- Lower half of a rotary shear for card up to 0.3 mm thick. Its flat end face sets the line of the cut.
- Datum: that cutting face; lengths run away from the cut.
- Shaft: 11.96 mm, with a 90° conical dimple, 1.5 mm deep, 15 mm from the datum. The blade must be set there from outside with a hand key.
- Counter blade: 24 mm across, on a parallel shaft 22 mm away at equal speed. A spring presses it on the cutting face with 25 N; the two should overlap by 1 mm.
- A rubber feed ring on the other shaft, 3 mm thick, presses the card on this part, 7 mm from the datum.
- Room: 21 mm long; 12 mm radius beside the ring's hub.
- Torque in a jam: 0.73 N m.
- 36,000 a year, nine in each machine.

A 24 mm counter blade on 22 mm centres overlaps by 1 mm if this rim has a radius of 11 mm. That is also half the centre distance, so at equal shaft speeds the rim moves the card at the pitch speed.

The rim stays full for 10 mm, so it also serves as the anvil for the feed ring at 7 mm. Behind it a 20 mm boss runs on to 19 mm, and takes an M4 cone-point screw at 15 mm, over the dimple. The boss wall is 4 mm, over five turns of thread. In a jam the cone carries 0.73 / 0.006 = 122 N.

The edge must stay sharp, so the part is turned from O1 tool steel with grinding stock. Only the rim is hardened, so that the thread stays soft and tough. The face is ground afterwards.

The part in CadQuery (millimetres):

```python
"""Fixed blade. Origin: its cutting face. The rim is also the anvil of the feed ring."""

import cadquery as cq

CENTRES = 22
BORE = 12
BOSS_D, FIXED_RIM, FIXED_L, FIXED_SCREW = 20, 11, 19, 15


def turned(points):
    """A profile of (radius, z) revolved about Z."""
    return cq.Workplane("XZ").polyline(points).close().revolve(360, (0, 0, 0), (0, 1, 0))


def radial_hole(d, z):
    return cq.Workplane("YZ", origin=(0, 0, z)).circle(d / 2).extrude(BOSS_D)


rim, boss = CENTRES / 2, BOSS_D / 2
result = turned(
    [
        (BORE / 2, 0),
        (rim, 0),
        (rim, FIXED_RIM - 1),
        (boss, FIXED_RIM),
        (boss, FIXED_L - 0.5),
        (boss - 0.5, FIXED_L),
        (BORE / 2, FIXED_L),
    ]
).cut(radial_hole(4, FIXED_SCREW))
```
